Between the spring-loaded plate of a robot's suction head and its cup there is a gap of 103 mm, of which the middle 83 is bridged by this part, which carries a sack of up to 35 kg and also serves as the vacuum duct, at up to 75 kPa below the outside air. It is joined airtight to a 10 mm steel plate at each end: the upper has a 20 mm port 10 mm off centre, the lower a 24 mm port at its centre and four M8 threads at ±24 mm that must open inside the duct. M10 screw heads, 16 mm wide, stand at ±59 mm under the upper plate and need a key from below; 300 are wanted a year.

One hollow section can carry the sack and the vacuum together, which saves a hose and its two fittings. Square tube suits it: the four threads form a square, and a saw cut at each end is all the work it needs before welding.

I take 80 × 80 × 4 mm in S235, cut to 83. Inside it is 72 mm wide, so both ports and all four M8 threads open well within it. Outside, its faces stay 11 mm clear of the M10 heads, enough for the key.

The flat walls are what the vacuum loads. At 75 kPa over a 76 mm span, the bending is 0.075 × 76² / 12 = 36 N mm per mm, which gives 13.5 MPa in a 4 mm wall. The sack adds little: 343 N on about 1,200 mm² is 0.3 MPa. Mild steel welds tight to the plates with a plain fillet, and is painted with them.

CAD program (CadQuery, mm):

```python
"""Neck."""

import cadquery as cq

NECK = 80
NECK_WALL = 4
NECK_L = 83

bore = (
    cq.Workplane("XY")
    .rect(NECK - 2 * NECK_WALL, NECK - 2 * NECK_WALL)
    .extrude(NECK_L)
    .edges("|Z")
    .fillet(NECK_WALL)
)

result = (
    cq.Workplane("XY")
    .rect(NECK, NECK)
    .extrude(NECK_L)
    .edges("|Z")
    .fillet(2 * NECK_WALL)
    .cut(bore)
)
```
